This spring returns a hinged paddle that a glass pushes to get water from a refrigerator door.
- Needed: 100,000 a year, one per dispenser.
- It sits on the paddle's 6 mm pivot pin, between a saddle and a lip 11.6 mm further out.
- Datum: pin axis; up and forward positive. Fixed end: a housing face 5.5 mm forward, with a 2.2 mm slot 7 mm up, centred 2.5 mm from the saddle.
- Moving end: a corner of the paddle 33 mm down and 25 mm back, which it pushes forward, 9 to 10 mm from the saddle.
- Torque at rest 110 to 160 N mm, rising by no more than 15% over the paddle's 4.1° swing.
- 100,000 swings, in damp air, with no care.

A coil round the pin takes no room of its own, so I choose a torsion spring in stainless 301 spring wire, which stands the damp without plating.

The wire is 1.3 mm, with five coils and a 7 mm bore that leaves 0.5 mm all round the pin. It is 8.5 mm long, inside the 11.6 mm available, with 0.1 mm between coils so that they don't rub.

Wound up 45 degrees at rest, it gives 193,000 x 1.3⁴ x 0.125 / (10.8 x 8.3 x 5.8) = 133 N mm, counting the legs' bending as part of 5.8 turns. The swing adds 4.1 / 45 = 9%. A stiffer spring with less preload would rise faster.

At full swing the wire sees 32 x 145 / (π x 1.3³) = 670 MPa, about 760 at the inside of the coil, moderate for this wire. The moving leg is 45 mm long and overhangs the paddle's corner by nearly 4 mm; the fixed leg is 8 mm.

CAD program (FreeCAD, mm):

```python
"""Water spring, drawn as fitted with the paddle at rest, wound up 45 degrees. Make it with 45 degrees less wrap: 4.98 turns when free, against 5.11 here.

The pin's axis is Z, which runs toward the saddle from the middle of the moving leg's wire. That leg points along -Y, which is down and back in the dispenser; X is down and forward.
"""

from math import asin, atan2, cos, degrees, hypot, radians, sin
import FreeCAD as App
import Part
from FreeCAD import Vector

WALL = 2.5
STEP_Z = -23
WATER_PIVOT = (163, -31)
COIL_BORE = 7
COIL_GAP = 0.1
WATER_WIRE = 1.3
WATER_COILS = 5
WATER_LEGS = (45, 8)
LUG_CORNER = (-33, -25)


def polar(length, angle, start=(0, 0)):
    return start[0] + length * cos(radians(angle)), start[1] + length * sin(radians(angle))


def coil(wire, coils, legs, touch, gap, along):
    """Radius, pitch, wrap and legs, of a torsion spring. Its moving leg lies over a corner of the paddle; its fixed leg ends on a face that runs along an angle, so far from the pivot."""
    out = COIL_BORE / 2 + wire
    start = degrees(atan2(touch[1], touch[0]) + asin(out / hypot(*touch))) - 90
    finish = along + 90 + degrees(asin((gap - out) / legs[1]))
    return (COIL_BORE + wire) / 2, wire + COIL_GAP, 360 * coils + (start - finish) % 360, legs


def spring_tips(radius, pitch, wrap, legs):
    return Vector(radius, -legs[0], 0), Vector(*polar(legs[1], wrap + 90, polar(radius, wrap)), pitch * wrap / 360)


WATER_COIL = coil(WATER_WIRE, WATER_COILS, WATER_LEGS, LUG_CORNER, STEP_Z - WALL - WATER_PIVOT[1], 0)


def torsion_spring(wire, radius, pitch, wrap, legs):
    first, last = spring_tips(radius, pitch, wrap, legs)
    turns = Part.makeHelix(pitch, pitch * wrap / 360, radius).Edges[0]
    path = Part.Wire(
        [
            Part.makeLine(first, turns.valueAt(turns.FirstParameter)),
            turns,
            Part.makeLine(turns.valueAt(turns.LastParameter), last),
        ]
    )
    profile = Part.Wire(Part.makeCircle(wire / 2, first, Vector(0, 1, 0)))
    return path.makePipeShell([profile], True, False, 0)


result = torsion_spring(WATER_WIRE, *WATER_COIL)
Part.show(result)
```
